Two motor and battery leads have to be joined at a post under a toy's frame, without solder, and parted again if the motor is changed. This part makes the joint.
- Datum: the post's flat end face, 6.6 mm across.
- In the post sits a brass sleeve with a 2.4 mm bore. Its flange lies 0.2 mm below the face and its far end 4.5 mm below.
- Leads: 1.3 mm over the insulation, with tinned ends 0.5 mm thick. They arrive from opposite sides, along the face.
- Current: 0.4 A, 1 A at stall.
- The toy shakes at about 77 Hz, and a tug on a lead must not reach the tinned end.
- No bare metal may be open to a child's pin.

Each toy has two such joints: 100,000 a year.

A plug does all of this in one piece, though a pull on a sample must still show that it keeps a tug from the tinned ends. Its 2.3 mm stem enters the sleeve, and two grooves along it hold the tinned ends. Near the head the grooves are 0.15 mm too shallow for the ends, so each is wedged against the brass; further in they deepen, which eases the entry.

Four crush ribs, 2.6 mm across their tips, hold the stem in the 2.4 mm bore. They stop short of the end, so the plug starts straight.

The head is 6.6 mm across and 2.4 mm thick. It rests on the post and hides the sleeve. Two channels in its face narrow with depth and nip the insulation, but their plain walls are too light a grip to stop a tug. At the lead's middle they are 1.21 mm apart, a squeeze of 0.09 mm, which holds roughly 1 N in soft PVC; a harder pull would reach the tinned end. So each channel has two pairs of upright pointed ribs on its walls, 0.8 mm apart at their tips, which bite 0.25 mm into the insulation from each side and leave 0.15 mm of it over the core. Each rib stands in the way of 0.18 mm2 of PVC; at about 10 N/mm2 the four on a lead hold 4 x 0.18 x 10, some 7 N. Before the mould is made, a pull on a sample must show that they hold.

HDPE is soft enough for ribs and grooves to yield without cracking when the plug is pulled and refitted. A two-plate mould parted at the head's face forms it.

CAD program (CadQuery, mm):

```python
"""Terminal cap."""

import math
import cadquery as cq

DRAFT = 1
SHUT_DRAFT = 4  # notches and windows, where steel shuts on steel
LEAD_IN = 0.3
PRESS = 0.2  # on the diameter, over the crush ribs
RIB_H = 0.4
SLEEVE_D = 3
SLEEVE_T = 0.3
SLEEVE_BORE_D = SLEEVE_D - 2 * SLEEVE_T
STOPPER_D, STOPPER_T, STEM_L, STEM_PLAY = 6.6, 2.4, 4.2, 0.1
STEM_RIB_COUNT, STEM_RIB_L = 4, 3
CORE_D, PINCH, PINCH_L, GROOVE_W = 0.5, 0.15, 1.8, 0.7  # a lead's tinned end, and the groove that presses it on the sleeve
LEAD_D = 1.3
BITE, BITE_X = 0.25, (1.8, 2.7)  # ribs in a lead's channel: how far they bite into its insulation to stop a tug, and their places


def lean(height, angle):
    """How far a drafted wall moves in over its height."""
    return height * math.tan(math.radians(angle))


def peg(d, height, angle):
    """A drafted boss, d across at its root, that hangs from z = 0."""
    root, tip = d / 2, d / 2 - lean(height, angle)
    return (
        cq.Workplane("XZ")
        .polyline([(0, 0), (root, 0), (tip, -height), (0, -height)])
        .close()
        .revolve(360, (0, 0), (0, 1))
    )


def lead_channels():
    """The two channels in the face of a terminal cap's head, with the ribs that bite into the leads."""
    tip = LEAD_D / 2 - BITE
    channel = (
        cq.Workplane("YX")
        .center(0, SLEEVE_BORE_D / 2 + STOPPER_D / 4)
        .rect(LEAD_D, STOPPER_D / 2)
        .extrude(LEAD_D, taper=SHUT_DRAFT)
    )
    for x in BITE_X:
        for way in (1, -1):
            bite = (
                cq.Workplane("XY")
                .polyline([(x, way * tip), (x + RIB_H, way * (tip + RIB_H)), (x - RIB_H, way * (tip + RIB_H))])
                .close()
                .extrude(-STOPPER_T)
            )
            channel = channel.cut(bite)
    return channel.mirror("YZ", union=True)


def make_terminal_cap():
    """A plug for two leads. Each is nipped in a channel of the head, and its tinned end in a groove of the stem that wedges it on the sleeve.
    The head stops on the post and covers the sleeve."""
    stem, rib, bore = (SLEEVE_BORE_D - STEM_PLAY) / 2, (SLEEVE_BORE_D + PRESS) / 2, SLEEVE_BORE_D / 2
    tight, free = bore - CORE_D + PINCH, bore - CORE_D - STEM_PLAY / 2

    cap = peg(STOPPER_D, STOPPER_T, DRAFT).faces("<Z").edges().fillet(0.6)
    cap = cap.union(cq.Workplane("XY").circle(stem).extrude(STEM_L))

    crush_rib = cq.Workplane("XY").polyline([(0, 0), (-RIB_H, RIB_H), (-RIB_H, -RIB_H)]).close().extrude(STEM_L).val()
    cap = cap.union(
        cq.Workplane("XY")
        .polarArray(rib, 45, 360, STEM_RIB_COUNT)
        .eachpoint(lambda loc: crush_rib.moved(loc))
    )
    lead_in = (
        cq.Workplane("XZ")
        .polyline([(rib + 0.1, STEM_RIB_L - LEAD_IN), (stem - LEAD_IN, STEM_L), (rib + 0.1, STEM_L)])
        .close()
        .revolve(360, (0, 0), (0, 1))
    )
    cap = cap.cut(lead_in)

    groove = [(tight, -LEAD_D), (tight, PINCH_L), (free, PINCH_L + 1), (free, STEM_L), (2 * bore, STEM_L), (2 * bore, -LEAD_D)]
    for way in (1, -1):
        cap = cap.cut(
            cq.Workplane("XZ")
            .polyline([(way * x, z) for x, z in groove])
            .close()
            .extrude(GROOVE_W / 2, both=True)
        )
    return cap.cut(lead_channels())


result = make_terminal_cap()
```
